- Bracket that carries the fixed jaw of a robot's gripper out in front of the frame.
- Datum: x forward along the tool axis; y across from the middle.
- The frame's top face runs from x = 148 to 178 and is 44 mm wide, with M5 threads at x = 159 and 172, y = ±12.
- The jaw hangs below the plate, 50 mm wide in y, x = 182 to 250, with M5 threads at x = 200 and 238, y = 0.
- The clamped bar pushes the jaw up at x = 214 with up to 707 N.
- The jaw should give way by no more than 0.2 mm.
- Every gram counts at the arm's end.
- Shop air, coolant splashes.
- 1,500 a year.

This is a short cantilever that must be stiff and light: 6061-T6 plate, laser cut, drilled, counterbored and powder coated.

The jaw pushes up, so the plate lifts from the frame and bends at the front screws, 42 mm behind the load. The moment there is 707 × 42 = 29,700 N mm. Counting only the 44 mm of width left between and beside the counterbores, an 8 mm plate has 44 × 8² / 6 = 469 mm³, which gives 63 MPa. At the bar it rises by 707 × 42³ / (3 × 70,000 × 2,731) = 0.09 mm, within the 0.2 allowed.

It is 100 × 64 mm, from x = 152, 4 mm in front of the frame's rear edge, to just beyond the jaw. The plate's own rear edge is the pivot, so reaching back behind the frame's screws gives them their lever, 20 mm for the front pair; that pair pulls with about 1 kN each.

All six screws go in from above, so the jaw can be changed with the frame in place. Their heads are sunk by 4 mm.

The model, in build123d:

```python
"""Jaw plate."""

import math
from collections import namedtuple
from itertools import accumulate
from build123d import *

CENTRE = (0, 0)
Thread = namedtuple("Thread", "pitch core clear head key")
METRIC = {3: Thread(0.5, 2.5, 3.4, 5.5, 2.5), 4: Thread(0.7, 3.3, 4.5, 7, 3), 5: Thread(0.8, 4.2, 5.5, 8.5, 4),
          6: Thread(1, 5, 6.6, 10, 5), 8: Thread(1.25, 6.8, 9, 13, 6), 10: Thread(1.5, 8.5, 11, 16, 8),
          16: Thread(2, 14, 18, 24, 14), 24: Thread(1, 23, 26, 36, 19), 32: Thread(1.5, 30.5, 33, 40, 36)}  # M24 and M32 have the fine pitch
POINT = math.tan(math.radians(20))  # a 140 degree drill point
Seat = namedtuple("Seat", "name at d floor top lead", defaults=[0])  # round; a lead-in marks a fit
Moat = namedtuple("Moat", "name at inner outer floor top")  # a ring-shaped pocket
Pad = namedtuple("Pad", "name at size floor top turn", defaults=[0])  # oblong, with corners of PAD_CORNER
Slot = namedtuple("Slot", "name at d run floor top")  # round-ended, its centres so far apart along X
Holes = namedtuple("Holes", "name at d top depth kind passage", defaults=["drill", 0])
PAD_CORNER = 10


def polar(r, angle, at=CENTRE):
    return at[0] + r * math.cos(math.radians(angle)), at[1] + r * math.sin(math.radians(angle))


def swung(angle, u, v, at=CENTRE):
    return polar(v, angle + 90, polar(u, angle, at))


def ring(count, circle, start=0, at=CENTRE):
    return [polar(circle / 2, start + 360 * k / count, at) for k in range(count)]


def grid(xs, ys):
    return [(x, y) for x in xs for y in ys]


Motor = namedtuple("Motor", "square circle screw flange pilot shaft reach stator brake encoder grams")
MOTORS = {"Swivel": Motor(100, 115, 6, 10, 95, 19, 38, 95, 35, 28, 5200),
          "Shoulder": Motor(130, 145, 8, 12, 110, 22, 34, 76, 26, 20, 7000),
          "Elbow": Motor(80, 90, 6, 8, 70, 16, 30, 90, 35, 26, 2900),
          "Roll": Motor(60, 70, 4, 6, 50, 11, 22, 66, 32, 24, 1400),
          "Wrist": Motor(40, 46, 4, 5, 30, 8, 19, 56, 26, 18, 750)}
CLAMP_SIZE = (52, 20, 44)
CLAMP_RISE = 24
CLAMP_SCREWS = 40
CONDUIT_D = 27


def motor_holes(name, at=CENTRE, turn=0):
    return ring(4, MOTORS[name].circle, 45 + turn, at)


def clamp_holes(at, heading):
    return ring(2, CLAMP_SCREWS, heading + 90, at)


PLATE_SIZE = (450, 560)
PLATE_AT = (-25, 4)
PLATE_T = 30
BOX_HALF = 108
BOX_TOP = 122
PANEL_T, PANEL_SCREWS = 4, grid((-99, 0, 99), (7, BOX_TOP - 7))
USER_AT, AIR_AT, LID_AT = (22, 34), (22, 72), (67, 61)
SOCKETS = {"Power": ((-70, 61), 82, 103), "Signal": ((-18, 61), 60, 83)}  # housings 16B and 10B: place, cut-out, screws
SOCKET_CUT, SOCKET_SCREWS, USER_CUT, USER_SCREWS, AIR_CUT = 35, 32, 22, 32, 20
LID_SIZE, LID_CUT, LID_T, LID_SCREWS = (60, 96), (52, 78), 2, ring(2, 88, 90, LID_AT)
BOARD_HOLES = grid((-20, 20), (-34, 34))
BASE_CLAMP, TONGUE_T, TONGUE_SCREWS = (-105, 0), 5, grid((-214,), (-18, 18))  # the clamp comes out through the panel's opening
DOG_T = 25
DOG_HALF = 10
DOG_TIP = 125
DOG_ROOT = 172
DOG_BAR = 80
DOG_TOP = 196
DOG_SCREWS = grid((-26, 26), ((DOG_ROOT + DOG_TOP) / 2,))


def socket_holes(name, at=CENTRE):
    return [place for end in ring(2, SOCKETS[name][2], 90, at) for place in ring(2, SOCKET_SCREWS, 0, end)]


DISC_TOP = 169
COVER_POST = 65
COVER_T = 3
HARNESS_T = 5
COVER_LOW = 176
COVER_TOP = DISC_TOP - 1 + COVER_POST + COVER_T
COVER_CLAMP, COVER_CLAMP_HEADING = (64, 258), 65
ROLL_MODULE = 1.5
ROLL_TEETH = (40, 60)
ROLL_ANGLE = 198
ROLL_MOTOR = polar(ROLL_MODULE * sum(ROLL_TEETH) / 2, ROLL_ANGLE)
REAR_SCREWS, SLEEVE_SCREWS = [(-108, 27), (-108, -76), (30, -76), (-52, 27), (33, 33.5)], ring(3, 68, 0)
PORT_AT = (90, -60)
PORT_SIZE = (84, 78)
PORT_SCREWS = grid((PORT_AT[0] - 36, PORT_AT[0] + 36), (PORT_AT[1] - 33, PORT_AT[1] + 33))
PORT_USER, PORT_AIR, PORT_GROMMET = (81, -47), (105, -72), (74, -77)
MOTOR_PLATE, MOTOR_PLATE_T, MOTOR_PLATE_SCREWS = (78, 40), 4, 64
WRIST_HALF = 56
WRIST_CORNER = 14
WRIST_FACE = 78
CHEEK_R = 29
TURN_MODULE = 1
TURN_TEETH = (34, 31, 26)
GEAR_COVER = 51
HYPOID_OFFSET = 33
IDLER_REACH, PINION_REACH = accumulate(TURN_MODULE * (a + b) / 2 for a, b in zip(TURN_TEETH, TURN_TEETH[1:]))
TRAIN = -math.degrees(math.asin(HYPOID_OFFSET / PINION_REACH))
GEAR_COVER_OUTLINE = [(*swung(TRAIN, u, v), r) for u, v, r in ((-CHEEK_R, 32, 27), (-CHEEK_R, -32, 27), (79, -17.5, 19), (79, 17.5, 19))]
GEAR_COVER_SCREWS = [swung(TRAIN, 49, v) for v in (-16.5, 16.5)]
FLANGE_BEARING = (70, 100, 13)
FLANGE_BEARING_FROM = 68
SEAL_LIP = 1.5
FLANGE_BEARING_TO = FLANGE_BEARING_FROM + FLANGE_BEARING[2]
TRUNNION_PILOT = 40
TRUNNION_CIRCLE = 47
TRUNNION_SCREWS = ring(4, TRUNNION_CIRCLE, TRAIN + 45)
CAP_FROM, CAP_T, CAP_SEAT, CAP_SCREWS = WRIST_FACE + 0.5, 10, 6.5, grid((-43, 43), (-43, 43))  # the cap stands off the face and clamps the bearing
UNION_SCREWS = grid((-8, 8), (42,))
JAW_LINE = 214
TOP_PLATE, TOP_PLATE_T = (152, 252, 64), 8
TOP_SCREWS, JAW_SCREWS = grid((159, 172), (-12, 12)), grid((JAW_LINE - 14, JAW_LINE + 24), (0,))
CYLINDER_SQUARE = 58
ROD_PLATE_T = 10
ROD_PLATE_SCREWS = ring(4, 54, 45, (JAW_LINE, 0))


def mark(at, top):
    """One of the two dots that stand side by side when an axis is at its zero"""
    return Holes("home mark", [at], 3, top, 2)


WAYS = {"+X": (1, 0, 0), "-X": (-1, 0, 0), "+Y": (0, 1, 0), "-Y": (0, -1, 0), "+Z": (0, 0, 1), "-Z": (0, 0, -1)}
CUT = Mode.SUBTRACT


def point(side, at, level):
    return (*at[:"XYZ".index(side[1])], level, *at["XYZ".index(side[1]):])


def facing(side, level=0, at=CENTRE):
    """The plane at that level whose normal points to that side."""
    return Plane(point(side, at, level), (0, 1, 0) if side[1] == "X" else (1, 0, 0), WAYS[side])


def spot(side, level=0, at=CENTRE, turn=0):
    return facing(side, level, at).location * Rot(0, 0, turn)


def outline(corners, grow=0):
    """A face through corners (u, v, radius), grown all round by so much."""
    ps = [Vector(u, v) for u, v, _ in corners]
    hand = math.copysign(1, sum(a.cross(b).Z for a, b in zip(ps, ps[1:] + ps[:1])))
    arcs = []
    for before, here, after, (_, _, r) in zip(ps[-1:] + ps, ps, ps[1:] + ps[:1], corners):
        a, b = (before - here).normalized(), (after - here).normalized()
        half, inward = math.radians(a.get_angle(b)) / 2, (a + b).normalized()
        convex = math.copysign(1, b.cross(a).Z) * hand
        corner, r = here - inward * (convex * grow / math.sin(half)), max(r + convex * grow, 1)
        arcs.append((corner + a * (r / math.tan(half)), corner + inward * (r / math.sin(half) - r), corner + b * (r / math.tan(half))))
    edges = [e for arc, then in zip(arcs, arcs[1:] + arcs[:1]) for e in (Edge.make_three_point_arc(*arc), Edge.make_line(arc[2], then[0]))]
    return Face(Wire(edges))


def oblong(at, size, r, turn=0):
    corners = [Vector(i * size[0] / 2, j * size[1] / 2).rotate(Axis.Z, turn) for i, j in ((-1, -1), (1, -1), (1, 1), (-1, 1))]
    return [(at[0] + c.X, at[1] + c.Y, r) for c in corners]


def slot_face(d, run):
    """A round-ended slot along X."""
    ends = [[Vector(polar(d / 2, angle + turn, polar(run / 2, turn))) for angle in (-90, 0, 90)] for turn in (0, 180)]
    return Face(Wire([e for arc, then in zip(ends, ends[::-1]) for e in (Edge.make_three_point_arc(*arc), Edge.make_line(arc[2], then[0]))]))


def prism(axis, corners, start, end, draft=0, grow=0, edge=0):
    """An outline drawn along X, Y or Z from start to end, narrowing by its draft, with its far edge rounded."""
    side = "-Y" if axis == "Y" else "+" + axis
    near = facing(side, start) * outline(corners, grow)
    if draft:
        far = facing(side, end) * outline(corners, grow - abs(end - start) * math.tan(math.radians(draft)))
        solid = Solid.make_loft([near.outer_wire(), far.outer_wire()], ruled=True)
    else:
        solid = Solid.extrude(near, Vector(WAYS["+" + axis]) * (end - start))
    if edge:
        solid = solid.fillet(edge, [e for e in solid.edges() if abs(e.center().dot(Vector(WAYS["+" + axis])) - end) < 1e-3])
    return solid


def turned(profile, axis="Z", at=CENTRE):
    """A solid of revolution through (radius, level) or (radius, level, edge radius), about an axis parallel to X, Y or Z."""
    face = Face(Wire.make_polygon([(p[0], 0, p[1]) for p in profile]))
    for r, level, edge in (p for p in profile if len(p) > 2):
        face = face.fillet_2d(edge, [face.vertices().sort_by_distance((r, 0, level))[0]])
    return Solid.revolve(face, 360, Axis.Z).moved(spot("+" + axis, 0, at))


def rod(d, start, end, axis="Z", at=CENTRE, bore=0):
    return turned([(bore / 2, start), (d / 2, start), (d / 2, end), (bore / 2, end)], axis, at)


def hole_depths(holes):
    """The drill's diameter, and the depth to which it cuts that diameter."""
    if holes.kind == "tap":
        return METRIC[holes.d].core, holes.passage or holes.depth + 2 * METRIC[holes.d].pitch
    return (holes.d - (0.2 if holes.d < 13 else 0.5), holes.depth + 1) if holes.kind == "ream" else (holes.d, holes.depth)


def cutters(side, cut):
    """The solids that one machined feature takes away."""
    axis, out = side[1], int(side[0] + "1")
    if isinstance(cut, Pad):
        return [prism(axis, oblong(cut.at, cut.size, PAD_CORNER, cut.turn), cut.floor, cut.top + out)]
    if isinstance(cut, Slot):
        return [Solid.extrude(facing(side, cut.floor, cut.at) * slot_face(cut.d, cut.run), Vector(WAYS[side]) * (abs(cut.top - cut.floor) + 0.3))]
    if isinstance(cut, Moat):
        return [rod(cut.outer, cut.floor, cut.top + out * 0.3, axis, cut.at, cut.inner)]
    if isinstance(cut, Seat):
        r = cut.d / 2
        mouth = [(r, cut.top - out * cut.lead), (r + cut.lead + 0.3, cut.top + out * 0.3)] if cut.lead else [(r, cut.top + out * 0.3)]
        return [turned([(0, cut.floor), (r, cut.floor), *mouth, (0, cut.top + out * 0.3)], axis, cut.at)]
    drill, deep = hole_depths(cut)
    steps = [(0, -0.5), (cut.d / 2, -0.5), (cut.d / 2, cut.depth)]
    steps += [(drill / 2, cut.depth), (drill / 2, deep)] * (drill < cut.d) + [(0, deep + POINT * drill / 2 * (cut.kind not in ("sink", "bottom", "thread")))]
    return [turned([(r, cut.top - out * down) for r, down in steps], axis, at) for at in cut.at]


def machine(cuts):
    """Cuts a table of features from the part that is being built."""
    for side, features in cuts.items():
        for feature in features:
            add(cutters(side, feature), mode=CUT, clean=False)


def pierce(places, d, start, end, axis="Z"):
    add([rod(d, start, end, axis, at) for at in places], mode=CUT)


FLANGE_SHOULDER = 80
Sheet = namedtuple("Sheet", "corners t windows holes taps", defaults=[(), {}, {}])
SIDE_PLATE_SCREWS = [(-70, 190), (-70, 218), (-4, 222)]
SEAL_T, GROMMET_HOLE, UNION_HOLE = 5, 18, 33


def relief(m):
    """How far from a motor's middle the hollows for its flange screws begin."""
    return m.circle / math.sqrt(8) - METRIC[m.screw].head / 2 - m.square / 50


def motor_window(m):
    near, half = relief(m), m.square / 2
    return [(*swung(90 * k, u, v), r) for k in range(4) for u, v, r in ((half, near, 1), (near, near, METRIC[m.screw].head / 2), (near, half, 1))]


SHEETS = {
    "Mounting plate": Sheet(oblong(PLATE_AT, PLATE_SIZE, 6), PLATE_T),
    "Connector panel": Sheet(oblong((0, BOX_TOP / 2), (2 * BOX_HALF - 2, BOX_TOP - 2), 4), PANEL_T,
                             [*(oblong(at, (SOCKET_CUT, cut), 2) for at, cut, _ in SOCKETS.values()), oblong(LID_AT, LID_CUT, 2)],
                             {4.5: PANEL_SCREWS, USER_CUT: [USER_AT], AIR_CUT + 0.5: [AIR_AT]},
                             {4: LID_SCREWS + [place for name, (at, _, _) in SOCKETS.items() for place in socket_holes(name, at)],
                              3: ring(2, USER_SCREWS, 90, USER_AT)}),
    "Clamp tongue": Sheet(oblong((-158, 0), (136, 56), 8), TONGUE_T, (), {5.5: TONGUE_SCREWS}, {5: clamp_holes(BASE_CLAMP, 0)}),
    "Battery lid": Sheet(oblong(LID_AT, (LID_SIZE[0], LID_SIZE[1] + 2), 4), LID_T, (),
                         {4.5: LID_SCREWS, 4.2: [(LID_AT[0] + u, LID_AT[1] + v) for u, v in BOARD_HOLES]}),
    "Harness plate": Sheet([(-86, COVER_LOW, 4), (100, COVER_LOW, 6), (122, 200, 8), (112, 256, 12), (52, 294, 14), (0, COVER_TOP, 20),
                            (-86, COVER_TOP, 4)], HARNESS_T, (), {5.5: SIDE_PLATE_SCREWS}, {5: clamp_holes(COVER_CLAMP, COVER_CLAMP_HEADING)}),
    "Rear plate": Sheet([(-118, -83, 8), (44, -83, 8), (54, 51, 46), (-26, 51, 30), (-46, 34, 10), (-118, 34, 6)],
                        PANEL_T, [oblong(ROLL_MOTOR, (MOTORS["Roll"].square + 2,) * 2, 3)],
                        {4.5: REAR_SCREWS, 56: [CENTRE]}, {4: SLEEVE_SCREWS}),
    "Port plate": Sheet(oblong(PORT_AT, PORT_SIZE, 6), PANEL_T, (),
                        {4.5: PORT_SCREWS, USER_CUT: [PORT_USER], AIR_CUT + 0.5: [PORT_AIR], GROMMET_HOLE: [PORT_GROMMET]},
                        {3: ring(2, USER_SCREWS, 0, PORT_USER)}),
    "Union bracket": Sheet([(-21, -21, 20), (21, -21, 20), (21, 8, 20), (14, 49, 6), (-14, 49, 6), (-21, 8, 20)], PANEL_T, (),
                           {4.5: UNION_SCREWS, UNION_HOLE: [CENTRE]}),
    "Rod plate": Sheet(oblong((JAW_LINE, 0), (CYLINDER_SQUARE - 1,) * 2, PAD_CORNER), ROD_PLATE_T),
    "Stop dog": Sheet([(way * u, v, r) for way in (1, -1) for u, v, r in ((DOG_HALF, DOG_TIP, 2), (DOG_HALF, DOG_ROOT, 6), (DOG_BAR / 2, DOG_ROOT, 2),
                                                                         (DOG_BAR / 2, DOG_TOP, PAD_CORNER))[::way]], DOG_T),
    "Gear cover": Sheet(GEAR_COVER_OUTLINE, WRIST_HALF - GEAR_COVER, (), {TRUNNION_PILOT + 0.6: [CENTRE]}),
    "Bearing cap": Sheet(oblong(CENTRE, (2 * WRIST_HALF,) * 2, WRIST_CORNER), CAP_T, (), {FLANGE_SHOULDER + 2: [CENTRE]}),
    "Motor collar": Sheet(oblong(CENTRE, (74, 74), 8), SEAL_T, [motor_window(MOTORS["Roll"])]),
    "Mouth seal": Sheet(oblong((0, CLAMP_SIZE[2] / 2), CLAMP_SIZE[::2], 2), SEAL_T, (), {CONDUIT_D: [(0, CLAMP_RISE)]}),
    "Motor plate": Sheet(oblong(CENTRE, MOTOR_PLATE, 9), MOTOR_PLATE_T, [oblong(at, (7.5, 4.5), 2.2) for at in ring(2, MOTOR_PLATE_SCREWS)],
                         {MOTORS["Wrist"].pilot + 0.3: [CENTRE]}, {4: motor_holes("Wrist")[::2]})}
SHEET_CUTS = {
    "Stop dog": {"+Z": [Holes("screws", DOG_SCREWS, 11, DOG_T, DOG_T + 0.5), Holes("counterbores", DOG_SCREWS, 17, DOG_T, 10, "sink")]},
    "Gear cover": {"-Z": [Holes("screws", TRUNNION_SCREWS + GEAR_COVER_SCREWS, 3.4, 0, 5.5), Holes("counterbores", GEAR_COVER_SCREWS, 6, 0, 3, "sink")]},
    "Rod plate": {"+Z": [Holes("rod screw", [(JAW_LINE, 0)], 8.4, ROD_PLATE_T, ROD_PLATE_T + 0.5),
                         Holes("jaw screws", ROD_PLATE_SCREWS, 5, ROD_PLATE_T, ROD_PLATE_T + 1.5, "tap")]},
    "Bearing cap": {"-Z": [Seat("bearing register", CENTRE, FLANGE_BEARING[1], FLANGE_BEARING_TO - CAP_FROM, 0, 0.4),
                           Seat("front seal seat", CENTRE, FLANGE_SHOULDER + 10, CAP_T - SEAL_LIP, FLANGE_BEARING_TO - CAP_FROM, 0.4),
                           Seat("flange way", CENTRE, FLANGE_SHOULDER + 4, CAP_T + 0.5, CAP_T - SEAL_LIP),
                           Holes("screws", CAP_SCREWS, 5.5, 0, CAP_T + 0.5)],
                    "+Z": [Holes("counterbores", CAP_SCREWS, 10, CAP_T, CAP_T - CAP_SEAT, "sink"), mark((0, 49), CAP_T)]},
    "Jaw plate": {"+Z": [Holes("screws", TOP_SCREWS + JAW_SCREWS, 5.5, TOP_PLATE_T, TOP_PLATE_T + 0.5),
                         Holes("counterbores", TOP_SCREWS + JAW_SCREWS, 10, TOP_PLATE_T, 4, "sink")]}}


def blank(name):
    sheet = SHEETS[name]
    with BuildSketch() as flat:
        add(outline(sheet.corners))
        for window in sheet.windows:
            add(outline(window), mode=CUT)
        for d, places in sheet.holes.items():
            with Locations(places):
                Circle(d / 2, mode=CUT)
    return flat.sketch


def flat_piece(name):
    with BuildPart() as piece:
        extrude(blank(name), SHEETS[name].t, dir=(0, 0, 1))
        for size, places in SHEETS[name].taps.items():
            pierce(places, size, 0, SHEETS[name].t)
    return piece.part


SHEETS["Jaw plate"] = Sheet(oblong((sum(TOP_PLATE[:2]) / 2, 0), (TOP_PLATE[1] - TOP_PLATE[0], TOP_PLATE[2]), 3), TOP_PLATE_T)
name = "Jaw plate"

with BuildPart() as piece:
    add(flat_piece(name))
    machine(SHEET_CUTS[name])

result = piece.part
```
